- Drives the output wheel of a small servo and carries the wheel that drives it; both turn together on a fixed pin.
- Datum: the pinion's lower end, z up along the pin.
- Pin: hardened steel, 1.99 mm.
- End neighbours: another gear's top at z -0.05 mm, a bush at z 6.55 mm.
- Output wheel: 33 teeth, module 0.5, shifted -0.35, 11 mm away, z -0.25 to 3.95 mm.
- Wheel to be carried: bore 5.9 mm, 2.2 mm thick, standing at z 4.25 to 6.45 mm.
- On the other side a 9.8 mm drum turns 8.7 mm away.
- Stall: 1.65 N m, with 557 N on the teeth. Full speed: 300 rpm, greased.
- The shop cannot grind bores under 3 mm.
- 3,000 are needed a year.

The centre distance asks for 44 teeth in all, so the pinion has 11. A shift of +0.35 keeps the hob from undercutting them. The tip is 6.85 mm, 0.37 mm clear of the drum.

A hob would run into a wheel made in one piece with the teeth, so the pinion is separate. Over its top 2.25 mm the teeth are cut down to stubs 5.94 mm across and pressed into the wheel's bore with 0.04 mm of interference. The full teeth below form the shoulder, and the end stands 0.05 mm proud of the wheel.

The steel is 16MnCr5, case-hardened for the 557 N tooth load. Its bore cannot be ground afterwards, so it is broached first, to 2.035 mm. The wheel closes it by about 0.015 mm, which still leaves 0.03 mm on the pin. Both ends of the bore have a 0.15 mm chamfer.

The model, in CadQuery:

```python
"""Third pinion."""

import math
import cadquery as cq

PIN_PLAY = 0.03
PUSH_FIT = 0.01
SMALL_LEAD_IN = 0.15


class Gear:
    def __init__(self, module, teeth, shift, addendum=1):
        self.module = module
        self.teeth = teeth
        self.shift = shift
        self.addendum = addendum


PRESSURE_ANGLE, BACKLASH = 20, 0.015  # thinned on each gear
THIRD_PINION = Gear(0.5, 11, 0.35)
BUSH_BORE = 2
CENTRE_PIN_D = BUSH_BORE - PUSH_FIT
CENTRE_BORE = CENTRE_PIN_D + PIN_PLAY  # the pin stands still in its reamed bushes, and the pinions run on it
THIRD_PRESS = 0.04
THIRD_CLOSURE = 0.015
THIRD_PINION_BORE = CENTRE_BORE + THIRD_CLOSURE
THIRD_WHEEL_T, THIRD_BORE, THIRD_PINION_H, THIRD_PROUD = 2.2, 5.9, 6.5, 0.05


def tip_d(gear):
    return gear.module * (gear.teeth + 2 * (gear.addendum + gear.shift))


def polar(r, angle):
    return r * math.cos(angle), r * math.sin(angle)


def gear_outline(gear):
    """Involute teeth, one of them centred on +X."""
    alpha = math.radians(PRESSURE_ANGLE)
    base = gear.module * gear.teeth / 2 * math.cos(alpha)
    tip = tip_d(gear) / 2
    root = tip - (1.25 + gear.addendum) * gear.module
    start = max(base, root)
    thickness = math.pi / 2 + 2 * gear.shift * math.tan(alpha) - BACKLASH / gear.module

    def half_angle(r):
        pressure = math.acos(min(base / r, 1))
        return thickness / gear.teeth + math.tan(alpha) - alpha - math.tan(pressure) + pressure

    radii = [start + (tip - start) * f for f in (0, 0.15, 0.4, 0.7, 1)]
    foot, pitch = half_angle(start), 2 * math.pi / gear.teeth
    outline = cq.Workplane("XY").moveTo(*polar(root, -foot))
    for a in (k * pitch for k in range(gear.teeth)):
        rising = [polar(r, a - half_angle(r)) for r in radii]
        falling = [polar(r, a + half_angle(r)) for r in reversed(radii)]
        if root < start:
            outline = outline.lineTo(*rising[0])
        outline = (
            outline.spline(rising[1:], includeCurrent=True)
            .threePointArc(polar(tip, a), falling[0])
            .spline(falling[1:], includeCurrent=True)
        )
        if root < start:
            outline = outline.lineTo(*polar(root, a + foot))
        outline = outline.threePointArc(polar(root, a + pitch / 2), polar(root, a + pitch - foot))
    return outline.close()


def stepped_pinion(gear, height, bore, seat_d, seat_from, seat_length):
    """Over the seat the teeth are ground down to stubs, which are pressed into the wheel's smooth bore up to their shoulder."""
    ground = (
        cq.Workplane("XY", origin=(0, 0, seat_from))
        .circle(tip_d(gear))
        .circle(seat_d / 2)
        .extrude(seat_length)
    )
    return (
        gear_outline(gear)
        .extrude(height)
        .cut(ground)
        .faces(">Z")
        .workplane(origin=(0, 0, 0))
        .hole(bore)
        .edges(cq.selectors.RadiusNthSelector(0))  # both rims of the bore
        .chamfer(SMALL_LEAD_IN)
    )


seat = THIRD_WHEEL_T + THIRD_PROUD

result = stepped_pinion(THIRD_PINION, THIRD_PINION_H, THIRD_PINION_BORE, THIRD_BORE + THIRD_PRESS, THIRD_PINION_H - seat, seat)
```
